Behind the two finger-worked valves of a pipette controller, a cover has to form the air gallery that leads to the pipette, tight at up to 40 kPa, and stop either valve stem when a hand squeezes with 40 N. It closes the 31 x 14 mm rear flange of an ABS valve block; the stems come through 10.3 mm below and 7.3 mm above the flange's centre, their axes leaning 20 degrees toward the lower end, and must halt with their 2 mm tips 2.7 mm out along the axis. A hose of 2.3 mm bore leaves at the upper end, 4.5 mm left of centre, housing ribs stand 5.2 mm behind the flange in line with the stems, and 10,000 covers are needed a year.

An air-tight joint all round a gallery suits an ultrasonic weld, so the cover is moulded in ABS like the block. A skirt 1.2 mm deep fits round the flange with 0.05 mm of play and centres the cover, and a ledge 1.4 mm wide inside it takes the weld. A flat ledge would melt only in patches and could leak, so a V ridge 0.6 mm wide and 0.4 mm high runs all round it as energy director, its middle 1.05 mm in from the flange's edge. A groove of the same section, 0.35 mm in from that edge, takes up the melt. The model shows the cover as moulded; the weld melts the ridge and brings the ledge down onto the flange.

The gallery is 3.5 mm deep under a 1.1 to 1.5 mm roof. Two bars, 3.2 mm wide, cross it where the stems arrive. Their faces are square to the stems, not to the cover, so the tips land flat. The bars run into both side walls, which share the 40 N with the roof, and about 2 mm stays open beneath them for air. Whether bars and weld stand the squeeze is to be tested. At 5 mm high, the cover needs to give only about 0.2 mm before the housing ribs back it.

The hose goes over a 2.7 mm spigot with a 3.0 mm barb and a 0.9 mm bore.

The model, in FreeCAD:

```python
"""Valve cover. As moulded, before the ultrasonic weld to the block.

The origin is the centre of the flange's rear face once welded; x runs to the upper end, y to the left, z to the rear.
"""

import math
import FreeCAD as App
import Part
from FreeCAD import Vector

DRAFT = 1
LEAN = 20
PITCH = 16.5
TRAVEL = 5
STEMS = [Vector(-PITCH * math.tan(math.radians(LEAN)), PITCH, 0), Vector(0, 0, 0)]  # fill, dispense
BLOCK_L = 16.3
STEM_TIP = 14
COVER_L = 33
COVER_W = 16
COVER_H = 5
GALLERY = 3.5
SKIRT = 1
LEDGE = 1.4
RIDGE_W = 0.6
RIDGE_H = 0.4
YZ = App.Rotation(Vector(1, 1, 1), 120)  # x along y, y along z, normal along x
BACK = (
    App.Placement(Vector(BLOCK_L, 0, 0), App.Rotation(Vector(0, 0, 1), LEAN))
    * App.Placement(Vector(0, 10.3, 0), YZ)
)  # the block's rear face
SPIGOT_D = 2.7
SPIGOT_L = 4.5
AIR_D = 0.9
HOSE_BORE = 2.3
BARB_D, BARB_TIP, BARB_L = 1.3 * HOSE_BORE, 2.2, 1.2
NOSE_PORT = App.Placement(Vector(COVER_L / 2, 4.5, 2.6), App.Rotation(Vector(0, 1, 0), 90))


def turned(*profile):
    """A body of revolution about z through (radius, z) corners."""
    points = [Vector(r, 0, z) for r, z in profile]
    face = Part.Face(Part.makePolygon(points + points[:1]))
    return face.revolve(Vector(0, 0, 0), Vector(0, 0, 1), 360)


def spigot(tip):
    """A barbed tail for the silicone hose, along z."""
    return turned((0, 0), (SPIGOT_D / 2, 0), (SPIGOT_D / 2, tip - BARB_L), (BARB_D / 2, tip - BARB_L), (BARB_TIP / 2, tip), (0, tip))


def rounded(length, width, radius, z):
    """A centred rectangular wire with round corners, at height z."""
    x, y = length / 2 - radius, width / 2 - radius
    corners = [
        Part.makeCircle(radius, Vector(cx, cy, z), Vector(0, 0, 1), start, start + 90)
        for cx, cy, start in ((x, y, 0), (-x, y, 90), (-x, -y, 180), (x, -y, 270))
    ]
    edges = []
    for i, corner in enumerate(corners):
        following = corners[(i + 1) % 4]
        edges += [corner, Part.makeLine(corner.Vertexes[-1].Point, following.Vertexes[0].Point)]
    return Part.Wire(edges)


def weld_ridge(inset, high):
    """A V round the ledge, its middle inset from the flange's edge, its tip at z = high."""
    x, y = COVER_L / 2 - SKIRT - inset, COVER_W / 2 - SKIRT - inset
    bodies = []
    for way in (1, -1):
        wires = []
        for z, across in ((0, RIDGE_W), (high, 0.1)):
            a, b = x + way * across / 2, y + way * across / 2
            points = [Vector(a, b, z), Vector(-a, b, z), Vector(-a, -b, z), Vector(a, -b, z)]
            wires.append(Part.makePolygon(points + points[:1]))
        bodies.append(Part.makeLoft(wires, True, True))
    return bodies[0].cut(bodies[1])


inset = (COVER_H + 1.2) * math.tan(math.radians(DRAFT))
cover = Part.makeLoft([
    rounded(COVER_L + 0.2, COVER_W + 0.2, 1, -1.2),
    rounded(COVER_L + 0.2 - 2 * inset, COVER_W + 0.2 - 2 * inset, 1 - inset, COVER_H),
], True, True)
cover = cover.makeFillet(0.6, [e for e in cover.Edges if e.BoundBox.ZMin > COVER_H - 0.01])

length, width = COVER_L - 2 * SKIRT + 0.1, COVER_W - 2 * SKIRT + 0.1
cover = cover.cut(Part.makeBox(length, width, 3, Vector(-length / 2, -width / 2, -3)))

x, y = COVER_L / 2 - SKIRT - LEDGE, COVER_W / 2 - SKIRT - LEDGE
inset = GALLERY * math.tan(math.radians(DRAFT))
gallery = Part.makeWedge(-x, 0, -y, -y + inset, -x + inset, x, GALLERY, y, y - inset, x - inset)
gallery.rotate(Vector(0, 0, 0), Vector(1, 0, 0), 90)
cover = cover.cut(gallery)

# energy director, and the groove that takes up its melt
cover = cover.fuse(weld_ridge(0.75 * LEDGE, -RIDGE_H))
cover = cover.cut(weld_ridge(0.25 * LEDGE, RIDGE_H))

# bars that stop the stems
width = COVER_W - 2 * SKIRT - LEDGE
bars = []
for stem in STEMS:
    place = BACK.inverse() * App.Placement(stem + Vector(STEM_TIP + TRAVEL, 0, 0), YZ)
    face = Part.makePlane(3.2, width, Vector(-1.6, -width / 2, 0))
    bars.append(face.transformed(place.toMatrix()).extrude(Vector(0, 0, 1.6)))
cover = cover.multiFuse(bars).removeSplitter()

z = COVER_H - 0.4
slot = Part.Wire([
    Part.makeLine(Vector(-8, -2, z), Vector(8, -2, z)),
    Part.makeCircle(2, Vector(8, 0, z), Vector(0, 0, 1), -90, 90),
    Part.makeLine(Vector(8, 2, z), Vector(-8, 2, z)),
    Part.makeCircle(2, Vector(-8, 0, z), Vector(0, 0, 1), 90, 270),
])
cover = cover.cut(Part.Face(slot).extrude(Vector(0, 0, 1)))

port = (NOSE_PORT * App.Placement(Vector(0, 0, -1), App.Rotation())).toMatrix()
air = Part.makeCylinder(AIR_D / 2, 2 * SPIGOT_L + 2, Vector(0, 0, -SPIGOT_L - 1))
cover = cover.fuse(spigot(SPIGOT_L + 1).transformed(port)).removeSplitter()
cover = cover.cut(air.transformed(port))

result = cover.removeSplitter()
Part.show(result)
```
